The barrel joins the two heads of an electric cylinder, 310 mm apart, and guides its piston. Datum: axis and rear end.

- Heads: 72 square at the rear, 120 x 75 in front, each with a 63.9 mm spigot up to 14 long and an O-ring for a 64 bore. M8 screws on a 56.5 square enter up to 18.5 mm. A 3 mm dowel at (18.5, 30.5) stands out 3.
- Piston: guide strips 62.8 across. A plastic block on its +y side has a channel 12.3 wide, floor 25.3 from the axis, sides up to 30. Through it the barrel must stop the piston turning, against 9.2 N m.
- Pull between the heads: 9.8 kN.
- Drop-in switches, 5 x 4.6, on both x sides, sensing the piston's magnet.
- Grease nozzle from +y at 133 mm, closed by an M8 x 1 plug with a 10 x 2 head.

Indoor dust. 600 a year.

Bore, anti-turn guide, switch slots and screw ports can all keep one section over the whole length, so I extrude and draw them together in 6063 and saw the barrel off at 310 mm.

The bore is 63 mm. A rib 12 wide reaches in to 26 mm from the axis and fills the piston's channel with 0.3 mm play. The outside is a 72 mm square with round lobes about the four screw ports, which are extruded at tapping size and threaded 22 deep.

Each x side has two T-slots, 5.3 at the mouth and 4.7 deep. They leave 1.6 mm to the bore, the thinnest wall round it away from the ends.

Both ends are bored to 64 mm, 16 deep. That clears the rib for the spigots and leaves 1.1 mm behind the slots, 0.6 at the chamfered mouth. A 45° ramp leads the guide strips into the bore. The grease port goes through the rib, where the metal is 10 mm thick. Anodising finishes it.

CAD program (CadQuery, mm):

```python
"""Barrel."""

import math
import cadquery as cq

cover_h = 50
plate_t = 16
block_h = 25
barrel_l = 310
stroke, spare = 200, 5  # working stroke, and free travel to each buffer
rod_out = 9  # how far the rod stands out of its home position
edge = 0.5
TAP_DRILL = {4: 3.3, 5: 4.2, 6: 5, 8: 6.8}
dowel_free = 3.1
dowel_room = 4
barrel_w, tie_square, tie_screw = 72, 56.5, 8
lobe_r = (barrel_w - tie_square) / 2
tie_holes = [(sx * tie_square / 2, sy * tie_square / 2) for sx, sy in ((1, 1), (-1, 1), (-1, -1), (1, -1))]
panel_w, valley_h, valley_r = 40, 3.5, 0.6
slot_span, slot_mouth, slot_w, slot_lip, slot_h = 27, 5.3, 6.4, 1.2, 4.7  # standard T-slots, for drop-in cylinder switches of 5 x 4.6
slot_ease = 0.5  # cut corners at the slots' floors
bore_d, rib_w, rib_tip = 63, 12, 26  # the bore is drawn to H11, as cylinder tube is; the rib keeps the piston from turning
socket_d, socket_h, socket_lead, tie_tap = 64, 16, 1.5, 22  # machined ends
ramp_d = 2 * (rib_tip - edge)  # the sockets end in a 45 degree ramp for the guide strips
tie_dowel = (18.5, 30.5)  # clocks block and flange on the barrel
plug_head_h = 2
plug_thread = 8
port_d = 10.5
bearing_w = 14
retainer_nose = 2
bearing_top = retainer_nose + 2 * bearing_w
ring_relief = 1
lip_seal_h = 5
block_neck_h = 2
buffer_pad = bearing_top + ring_relief + lip_seal_h + block_neck_h
rear_buffer_t = 10
nut_flange_t = 10
z_plate = cover_h
z_block = z_plate + plate_t
z_barrel = z_block + block_h
z_rear_buffer = z_block + buffer_pad
z_nut = z_rear_buffer + rear_buffer_t + spare + rod_out
nozzle_z = z_nut + nut_flange_t / 2 - rod_out + stroke / 2 - z_barrel


def section(*corners):
    """The half section of a round piece, from (diameter, height) corners."""
    return cq.Workplane("XZ").polyline([(d / 2, z) for d, z in corners]).close()


def quarter_turns(x, y, turns):
    for _ in range(turns):
        x, y = -y, x
    return x, y


def barrel_extrusion():
    half, corner = barrel_w / 2, tie_square / 2
    floor = half - valley_h
    foot = corner - math.sqrt(lobe_r**2 - (floor - corner) ** 2)
    lobe_tip = corner + lobe_r / math.sqrt(2)
    profile = cq.Workplane("XY").moveTo(floor, -foot)
    for turn in range(4):
        profile = (
            profile.lineTo(*quarter_turns(half, -panel_w / 2, turn))
            .lineTo(*quarter_turns(half, panel_w / 2, turn))
            .lineTo(*quarter_turns(floor, foot, turn))
            .threePointArc(quarter_turns(lobe_tip, lobe_tip, turn), quarter_turns(foot, floor, turn))
        )
    body = profile.close().extrude(barrel_l)
    # Two switch slots in each side face
    flank = [(half + 1, slot_mouth / 2), (half - slot_lip, slot_mouth / 2), (half - slot_lip, slot_w / 2), (half - slot_h + slot_ease, slot_w / 2), (half - slot_h, slot_w / 2 - slot_ease)]
    for side in (1, -1):
        for y in (slot_span / 2, -slot_span / 2):
            outline = [(side * x, y + side * w) for x, w in flank + [(x, -w) for x, w in reversed(flank)]]
            body = body.cut(cq.Workplane("XY").polyline(outline).close().extrude(barrel_l))
    body = body.cut(cq.Workplane("XY").circle(bore_d / 2).extrude(barrel_l))
    rib = cq.Workplane("XY", origin=(0, rib_tip, 0)).box(rib_w, half - rib_tip - 1, barrel_l, centered=(True, False, False))
    body = body.union(rib)

    def is_rounded(e):
        x, y = abs(e.Center().x), abs(e.Center().y)
        return abs(min(x, y) - foot) < 0.01 or abs(min(x, y) - panel_w / 2) < 0.01 or abs(x - rib_w / 2) < 0.01

    body = body.edges("|Z").filter(is_rounded).fillet(valley_r)
    return body.cut(cq.Workplane("XY").pushPoints(tie_holes).circle(TAP_DRILL[tie_screw] / 2).extrude(barrel_l))


barrel_socket = [(socket_d + 2 * edge, 0), (socket_d, socket_lead), (socket_d, socket_h), (ramp_d, socket_h + (socket_d - ramp_d) / 2)]

barrel = barrel_extrusion()
for z, up in ((0, -1), (barrel_l, 1)):
    socket = section(*[(d, z - up * depth) for d, depth in [(0, 0), *barrel_socket, (0, barrel_socket[-1][1])]])
    end = cq.Workplane("XY", origin=(0, 0, z))
    barrel = (
        barrel.cut(socket.revolve(360, (0, 0, 0), (0, 1, 0)))
        .cut(end.pushPoints(tie_holes).circle(tie_screw / 2).extrude(-up * tie_tap))
        .cut(end.pushPoints([tie_dowel]).circle(dowel_free / 2).extrude(-up * dowel_room))
    )

# A grease gun's pointed nozzle reaches through the rib: to the ball nut's nipple at half stroke
port = cq.Workplane("XZ", origin=(0, barrel_w / 2, nozzle_z))
barrel = barrel.cut(port.circle(port_d / 2).extrude(plug_head_h))
barrel = barrel.cut(port.circle(plug_thread / 2).extrude(barrel_w / 2 - rib_tip))

result = barrel
```
